In an air-driven cutter, a hollow cam rides on the piston and squeezes two lever tails together as it moves forward 32 mm. Measured from its seat on the piston, each tail touches it 32.3 mm ahead and 12.9 mm off the axis at the start, and 4.7 mm ahead and 7.5 mm off the axis at the end. Each tail presses with up to 1,080 N, or an estimated 5.7 kN near the end of the stroke when the cut material snaps, and slides in grease, 3 million times between overhauls. The piston offers a 26 mm bore, 16.5 mm deep, with a step at the bottom. A return spring with a 31.3 mm inside diameter surrounds the cam. When the levers are refitted, their tails arrive loosely spread and must find their own way in. The build is 2,000 a year.

The two contact points fix the slope: 5.4 mm inwards over 27.6 mm is 11 degrees a side. That is steeper than the friction angle of greased steel, so the cam lets go when the air is vented.

The tails slide under high local pressure, so I want a hard skin on a tough core. I turn the part from 16MnCr5, case-harden it, then grind the cone and the spigot in one holding, which keeps them on one axis.

The spigot is 26.04 mm, a light press that only keeps the cam in; its end face on the piston's step takes the thrust. Ahead of the piston, the outside widens to 29 mm, which leaves 1.15 mm to the spring all round.

The length is 35 mm. The last 1.5 mm flares from 26.2 to 28.4 mm to gather the tails. The wall thins to 0.3 mm at the rim; it is about 1.6 mm where the tails first bear, and over 5 mm where they end the stroke. A usual case of 0.5 mm would harden the rim right through, and a tail that knocks it at refitting could chip it. So before carburising I coat the flare, the rim and the 29 mm outside with stop-off paste, which keeps them tough; the cone itself stays bare and takes the full case.

The part in build123d (millimetres):

```python
"""Cam cone."""

from math import cos, radians, sin, tan
from build123d import *

LEAD_IN = 0.5
BLOCK = 89  # length of the cylinder housing, from its front shoulder to its rear face
PIVOT_Z = 14.5
THREAD_DEPTH = 11.5
JAW_OPEN = 7  # degrees, each jaw
CAM_X, CAM_Y, CAM_R = -51, 7.5, 50  # where a shut tail bears on the cone, and its radius there
CONE_ANGLE, CONE_MOUTH, CONE_L = 11, 26.2, 35
CONE_FLARE_D, CONE_FLARE_L = 28.4, 1.5  # lead-in for the tails
CONE_D, CONE_LIP = 29, 12
CONE_SPIGOT, CONE_PRESS = 26, 0.04  # the press only keeps it in; a step carries the thrust
PISTON_L = 15.5
PISTON_BOSS_L = 5


def turned(x, y, angle):
    """The point (x, y), turned about the origin."""
    a = radians(angle)
    return x * cos(a) - y * sin(a), x * sin(a) + y * cos(a)


def outward(slope):
    """The normal of a tail's back where it has this slope."""
    return Vector(turned(0, -1, -slope))


CAM_CENTRE = Vector(CAM_X, -CAM_Y) - outward(CONE_ANGLE) * CAM_R


def cone_apex(opening):
    """Where the cone's apex lies when it touches tails that are open by this angle: from the housing's front shoulder, minus to the rear."""
    touch = Vector(turned(CAM_CENTRE.X, CAM_CENTRE.Y, opening)) + outward(CONE_ANGLE) * CAM_R
    return PIVOT_Z + touch.X + touch.Y / tan(radians(CONE_ANGLE))


CONE_Z = cone_apex(JAW_OPEN) + CONE_MOUTH / 2 / tan(radians(CONE_ANGLE)) + CONE_FLARE_L - CONE_L
PISTON_Z = THREAD_DEPTH - BLOCK  # the piston's stop face at rest, on the cap screwed into the housing's rear
PISTON_STEP = CONE_Z - PISTON_Z
CONE_SEAT = PISTON_L + PISTON_BOSS_L - PISTON_STEP  # how deep the cone sits in the piston


def spun(outline):
    """A half section of (radius, z) corners, to revolve about Z."""
    with BuildSketch(Plane.XZ) as section:
        Polygon(*outline, align=None)
    return section.sketch


def cone_outlines():
    """The cam cone's outside and inside, each from the rear to the mouth."""
    slope, spigot, c = tan(radians(CONE_ANGLE)), (CONE_SPIGOT + CONE_PRESS) / 2, LEAD_IN
    lip, mouth = CONE_L - CONE_LIP, CONE_L - CONE_FLARE_L
    outside = [(spigot - c, 0), (spigot, 2 * c), (spigot, CONE_SEAT + 1), (CONE_D / 2, lip), (CONE_D / 2, CONE_L)]
    return outside, [(CONE_MOUTH / 2 - mouth * slope, 0), (CONE_MOUTH / 2, mouth), (CONE_FLARE_D / 2, CONE_L)]


outside, inside = cone_outlines()
with BuildPart() as cone:
    revolve(spun(outside + inside[::-1]), Axis.Z)

result = cone.part
```
